Four of these hold a robot's ABS front shell to the steel plate behind it, with no fastener showing outside. The shell's inner face is flat there and parallel to the plate, 34.8 mm away. The plate is 4.76 mm thick, with a 4.5 mm hole at each place for an M4 × 12 screw driven from behind. The joint must survive the shell being taken off for service many times. Allow for 120 N sideways on a single boss when someone shoves the robot. Indoor use, 400 a year.

With nothing allowed to show outside, the boss has to be bonded to the shell. It is ABS like the shell, so one adhesive suits both faces and they expand alike.

The length is 34.7 mm, which leaves 0.1 mm for the bond. A sideways 120 N puts up to 120 × 34.7 = 4.2 N m on the joint, so the 16 mm stem flares to a 30 mm disc there. That brings the peak stress in the bond down to about 1.6 MPa; at 16 mm it would be over 10.

Repeated service would wear out a thread cut in plastic, so an M4 heat-set insert goes into a hole 12 deep. The screw reaches 7.2 mm into it. The hole is 5.6 mm wide, because 5 mm would be 0.6 too tight for the usual M4 insert, whose pilot wouldn't enter; that still leaves 5.2 mm of wall round it. The shape is round throughout, so it is turned from rod, drilled and parted off.

CAD program (CadQuery, mm):

```python
"""Shell boss."""

import cadquery as cq

INSERT_HOLE = (5.6, 12)  # diameter and depth for an M4 heat-set insert
BOND = 0.1
WALL = 4
GLAZING, TAPE = 3, 0.2
SCREEN_DEPTH = 42

BOSS_LENGTH = SCREEN_DEPTH - GLAZING - TAPE - WALL - BOND
BOSS_PROFILE = [(0, 0), (7.5, 0), (8, 0.5), (8, BOSS_LENGTH - 6), (15, BOSS_LENGTH - 3), (15, BOSS_LENGTH), (0, BOSS_LENGTH)]


def make_shell_boss():
    """Bonded behind the front shell's flat."""
    return (
        cq.Workplane("XZ")
        .polyline(BOSS_PROFILE)
        .close()
        .revolve(360, (0, 0, 0), (0, 1, 0))
        .faces("<Z")
        .workplane(origin=(0, 0, 0))
        .hole(*INSERT_HOLE)
    )


result = make_shell_boss()
```
